Two of these close a mains-powered bench instrument, one above and one below, 4,000 a year, and each meets the side frames on a seam 300 mm wide (x) and 254 deep (y), whose centre is the datum. M5 bolts clamp the stack at x ±142.5, y ±94, into 6 mm inserts below; the frames bring 4 mm pegs at (142.5, −81) and (−142.5, 81) and 4.4 mm holes at the mirrored y; front and rear plates, 293 wide and 1.9 thick, have inner faces at y ±121.35 and reach 18.8 beyond the seam; below, a steel deck loads six points at x 0 and ±112, y ±70, 3 mm beyond the seam, with about 45 N. Over each bolt snaps a removable cap, 49.7 long from x 124.15 outward, with 8 mm barbs at x 137 standing 0.6 past its ends, 3 mm beyond the seam, while a hand may press the top with 150 N and spills must drain outward. Each cap's inner wall, 2 thick, ends at y ±94 in a lug 12 long, which carries the stub of its moulding gate and reaches to 1.7 mm from the seam; its outer skirt runs on to 0.3 mm from the seam. Below, behind the front plate, the mains switch's body without its tabs stands at x 102 to 124, reaches 14.9 from the plate's inner face and hangs up to 1.2 mm beyond the seam.

Top and bottom have the same neighbours except the deck, the mains switch and the ends of the bolts, so I make one piece for both and accept six idle bosses above. That halves the tooling. Flame-retardant ABS suits a mains enclosure, and moulding suits 4,000 a year.

Outer walls are 3 mm, those round the caps' pockets 2, and the middle floor 3.5, because the hand presses there. Low ribs tie the bosses together. The bosses stand 16 mm above the floor, with 3.3 mm holes for 4.2 mm tapping screws.

The plates slide into 3 mm grooves. Pairs of small ribs 1.81 mm apart crush slightly on the 1.9 mm plate, so it cannot rattle.

Each cap gets a pocket whose floor lies 3 mm from the seam. Gutters along both ends of that floor undercut the end walls by 0.75 mm. They catch the barbs and run out through the side, so a spill drains away. They need a slide from each side of the mould; everything else draws straight, with 0.7 to 1 degree of draft on the main walls.

The model, in CadQuery:

```python
"""Shell."""

import math

import cadquery as cq

W = 300
D = 254
SHELL_H = 24
CORNER = 1.5
WALL, RIB, BLEND, DRAFT, FIT_DRAFT = 3, 1.8, 0.6, 1, 0.7
POST = 9  # rim round the front and rear plates
FIELD_X, FIELD = 124, 1.5  # sunk middle of the shells
FLOOR = 3.5  # wall of that middle
GROOVE, GROOVE_H = 3, 3  # takes the plates
CAP_Y = 94
CAP_L = 50
CAP_WALL = 2
CAP_PLAY = 0.15
BARB_W = 8
BARB_X = 137
LUG = 12
GATE_ROOM = 0.6
GUTTER, GUTTER_DEEP = (3.5, 2.3), 1.5  # in the floor of each pocket
CRUSH_GRID, CRUSH_R, CRUSH = (56, 0, 5, 1), 0.8, 0.045  # ribs in the grooves that grip the plates
BOLT_X = 142.5
BOLT_HOLE = 6
BOLT_BOSS = 10
PEG_Y, PEG, PEG_H, PEG_PLAY = 81, 4, 2.5, 0.4
BOSS_GRID, BOSS, BOSS_HOLE, BOSS_TOP = (112, 140, 3, 2), 8.5, 3.3, -3
PLATE_T = 1.9
PLATE_Y = 121.35  # inner faces of both plates
SWITCH_ROOM = (5, 18, 1.5)


def grid(at, dx, dy, nx, ny):
    return [
        (at[0] + (i - (nx - 1) / 2) * dx, at[1] + (j - (ny - 1) / 2) * dy)
        for i in range(nx)
        for j in range(ny)
    ]


def level(z):
    return cq.Workplane("XY", origin=(0, 0, z))


def flared(points, length, width, start, height, draft, plane="XY"):
    """Blocks of length x width at start that widen by the draft over their height."""
    spread = 2 * abs(height) * math.tan(math.radians(draft))
    return (
        cq.Workplane(plane)
        .workplane(offset=start + height)
        .pushPoints(points)
        .rect(length + spread, width + spread)
        .extrude(-height, taper=draft)
    )


def cones(points, z, bottom, top, height):
    """Upright cones that stand on z."""
    cone = cq.Solid.makeCone(bottom, top, height)
    return level(z).pushPoints(points).eachpoint(lambda loc: cone.moved(loc), True)


CORNERS = grid((0, 0), 2 * BOLT_X, 2 * CAP_Y, 2, 2)
PEG_HOLES = [(BOLT_X, -PEG_Y), (-BOLT_X, PEG_Y)]
BOSSES = grid((0, 0), *BOSS_GRID)
POCKETS = grid((0, 0), 2 * FIELD_X + CAP_L, 2 * CAP_Y, 2, 2)


def shell_form():
    """The outside of a shell, with its seam on z = 0 and a pocket for each cap."""
    seam = cq.Sketch().rect(W, D).vertices().chamfer(CORNER)
    form = (
        cq.Workplane("XY")
        .placeSketch(seam)
        .extrude(-SHELL_H, taper=DRAFT)
        .faces("<Z")
        .edges()
        .chamfer(0.6)
    )
    form = form.cut(level(-SHELL_H).rect(2 * FIELD_X, 2 * D).extrude(FIELD, taper=10))
    form = form.cut(flared(POCKETS, CAP_L, CAP_L, -WALL, -SHELL_H, FIT_DRAFT))
    form = form.cut(  # the cap's skirt runs on to the seam
        cq.Workplane("XY")
        .rarray(W + 2 * CAP_WALL, 2 * CAP_Y, 2, 2)
        .box(4 * CAP_WALL + 4 * CAP_PLAY, CAP_L, 2 * WALL)
    )
    form = form.union(
        level(-WALL).pushPoints(CORNERS).circle(BOLT_HOLE).extrude(WALL - BOLT_BOSS, taper=DRAFT)
    )
    # shuts each peg's hole
    form = form.union(cones(PEG_HOLES, -1.5 * WALL, PEG - 0.3, PEG - 0.2, WALL / 2))
    # blind seats for the lugs, with room for the gate's stub
    seats = grid((0, 0), 2 * (FIELD_X + CAP_PLAY) + CAP_WALL, 2 * CAP_Y, 2, 2)
    return form.cut(
        flared(seats, CAP_WALL + 2 * GATE_ROOM, LUG + 1, GUTTER_DEEP - WALL, -SHELL_H, FIT_DRAFT)
    )


def gutters():
    """Along both ends of the pockets of one side: they catch the caps' barbs, and drain a spill outward."""
    start = BARB_X - BARB_W / 2 - 1
    z = GUTTER_DEEP - WALL - GUTTER[1] / 2
    points = [
        p
        for y in (-CAP_Y, CAP_Y)
        for p in grid((y, z), CAP_L - CAP_WALL, 0, 2, 1)
    ]
    return flared(points, *GUTTER, start, W / 2 + WALL - start, FIT_DRAFT, plane="YZ")


floor = FLOOR + FIELD - SHELL_H
groove_y = D / 2 - WALL - GROOVE
room = (
    cq.Workplane("XY")
    .rect(W - 2 * WALL, D - 2 * WALL)
    .extrude(WALL - SHELL_H, taper=FIT_DRAFT)
    .cut(flared(POCKETS, CAP_L + 2 * CAP_WALL, CAP_L + 2 * CAP_WALL, 0, WALL - SHELL_H, FIT_DRAFT))
    .cut(level(floor).rect(2 * (FIELD_X + CAP_WALL), D).extrude(-WALL))
    .edges("not >Z")
    .fillet(BLEND)
)

shell = shell_form().cut(room)
# openings for the plates
shell = shell.cut(
    flared([(0, -D / 2), (0, D / 2)], W - 2 * POST, 2 * WALL + GROOVE, POST - SHELL_H, SHELL_H, DRAFT)
)
# ribs behind the plates and between the bosses
for points, length, width in (
    (grid((0, 0), 0, 2 * groove_y - RIB, 1, 2), 2 * FIELD_X - CAP_WALL, RIB),
    (grid((0, 0), BOSS_GRID[0], 0, 3, 1), RIB, BOSS_GRID[1]),
    (grid((0, 0), 0, BOSS_GRID[1], 1, 2), 2 * BOSS_GRID[0], RIB),
):
    shell = shell.union(
        level(floor).pushPoints(points).rect(length, width).extrude(GROOVE_H, taper=DRAFT)
    )
shell = shell.union(
    level(floor).pushPoints(BOSSES).circle(BOSS / 2).extrude(BOSS_TOP - floor, taper=FIT_DRAFT)
)
shell = shell.cut(
    cones(BOSSES, floor, BOSS_HOLE / 2 - 0.1, BOSS_HOLE / 2 + 0.1, BOSS_TOP - floor)
)
shell = shell.cut(
    cq.Workplane("XY").pushPoints(CORNERS).circle(BOLT_HOLE / 2).extrude(-BOLT_BOSS)
)
shell = shell.cut(gutters()).cut(gutters().rotate((0, 0, 0), (0, 0, 1), 180))

crush_ribs = [
    p
    for plate in grid((0, 0), 0, 2 * PLATE_Y + PLATE_T, 1, 2)
    for at in grid(plate, *CRUSH_GRID)
    for p in grid(at, 0, PLATE_T + 2 * (CRUSH_R - CRUSH), 1, 2)
]
shell = shell.union(level(floor).pushPoints(crush_ribs).circle(CRUSH_R).extrude(GROOVE_H - 1))
shell = shell.union(cones(crush_ribs, floor + GROOVE_H - 1, CRUSH_R, CRUSH_R / 4, 1))

shell = shell.cut(  # room under the mains switch
    cq.Workplane("XY")
    .rarray(2 * FIELD_X - CAP_WALL, 2 * PLATE_Y - SWITCH_ROOM[1], 2, 2)
    .rect(SWITCH_ROOM[0], SWITCH_ROOM[1])
    .extrude(-SWITCH_ROOM[2])
)
shell = shell.union(
    cones([(BOLT_X, PEG_Y), (-BOLT_X, -PEG_Y)], 0, PEG / 2, PEG / 2 - 0.1, PEG_H)
)
shell = shell.cut(
    cq.Workplane("XY").pushPoints(PEG_HOLES).circle((PEG + PEG_PLAY) / 2).extrude(-WALL)
)

result = shell
```
